The batteries of a factory vehicle lie on a tray under two pipe rails. One of these parts at each end joins tray to rail.

Datum: vehicle centre x 0, tray's middle y 0, ground z 0; the right end is described.

- The rail runs along y at x 345. Two block clamps on it, at y ±60, end in a flat underside at z 244. Each has two M6 screws from above, at x 325 and 365.
- The tray's top is at z 166. Two M6 screws come up through it at x 330, y ±60.
- Nuts cannot be held by hand at either place.
- Fuse box and battery frame fill the tray out to x 304.
- Load per hanger: 240 N at rest, 720 N over floor joints.
- One part must serve both ends. 80 a year.

Two level faces, 78 mm apart, have to be joined by something that stays outside x 304. A folded channel does it: its web stands at x 309, and both 66 mm flanges point outwards, away from the batteries.

It is laser cut from 3 mm galvanised DX51D and folded twice. The zinc on the sheet is enough indoors, so it needs no further coat.

The length is 180 mm, which takes the fixings at ±60 with 30 mm beyond them. Six 8.7 mm holes hold M6 clinch nuts, four in the upper flange and two in the lower, so every screw is driven from one side.

Taking the whole 720 N at the rail's axis, 34.5 mm from the web's middle, the upper fold sees 24,800 / (180 x 3²/6) = 92 MPa. The part is symmetrical along its length, and turned half round it fits the left end.

CAD program (FreeCAD, mm):

```python
"""Tray hanger."""

import FreeCAD as App
import Part
from FreeCAD import Vector

CLINCH = {3: (4.2, 6.3, 1.5), 4: (5.4, 7.9, 2), 5: (6.4, 8.7, 2), 6: (8.7, 11, 4)}  # self-clinching nuts: hole, body, height


def pairs(x, *ys):
    """Points left and right of the middle."""
    return [(side * x, y) for y in ys for side in (-1, 1)]


def about(centre, points):
    return [(centre[0] + u, centre[1] + v) for u, v in points]


INNER_X = 345
SUB_Z = 265
CLAMP_H = 21
CLAMP_PITCH = 40
LIP_Z = SUB_Z - CLAMP_H
TRAY_T = 3
TRAY_Z = 163
TRAY_X, HANGER_X, HANGER_L, HANGER_CLAMP_Y = 375, 309, 180, 60
TRAY_BOLTS = pairs(330, -HANGER_CLAMP_Y, HANGER_CLAMP_Y)
BATTERY_Z = TRAY_Z + TRAY_T


def bore(shape, d, z0, z1, points):
    return shape.cut([Part.makeCylinder(d / 2, z1 - z0, Vector(x, y, z0)) for x, y in points])


def block(x0, x1, z0, z1, length, r):
    """Block centred on y = 0, its two long edges at x0 rounded."""
    box = Part.makeBox(x1 - x0, length, z1 - z0, Vector(x0, -length / 2, z0))
    edges = [e for e in box.Edges if abs(e.CenterOfMass.x - x0) < 0.01 and e.BoundBox.YLength > 1]
    return box.makeFillet(r, edges)


def clamp_screws(x, y):
    """The screws of two block clamps at x, y before and behind the middle."""
    return about((x, 0), pairs(CLAMP_PITCH / 2, -y, y))


# sheet folded to a channel open towards +x, inside radius TRAY_T
outside = block(HANGER_X, TRAY_X, BATTERY_Z, LIP_Z, HANGER_L, 2 * TRAY_T)
inside = block(HANGER_X + TRAY_T, TRAY_X + 1, BATTERY_Z + TRAY_T, LIP_Z - TRAY_T, HANGER_L + 2, TRAY_T)
part = outside.cut(inside)
part = bore(part, CLINCH[6][0], LIP_Z - TRAY_T, LIP_Z, clamp_screws(INNER_X, HANGER_CLAMP_Y))
part = bore(part, CLINCH[6][0], BATTERY_Z, BATTERY_Z + TRAY_T, TRAY_BOLTS[1::2])

result = part
Part.show(result)
```
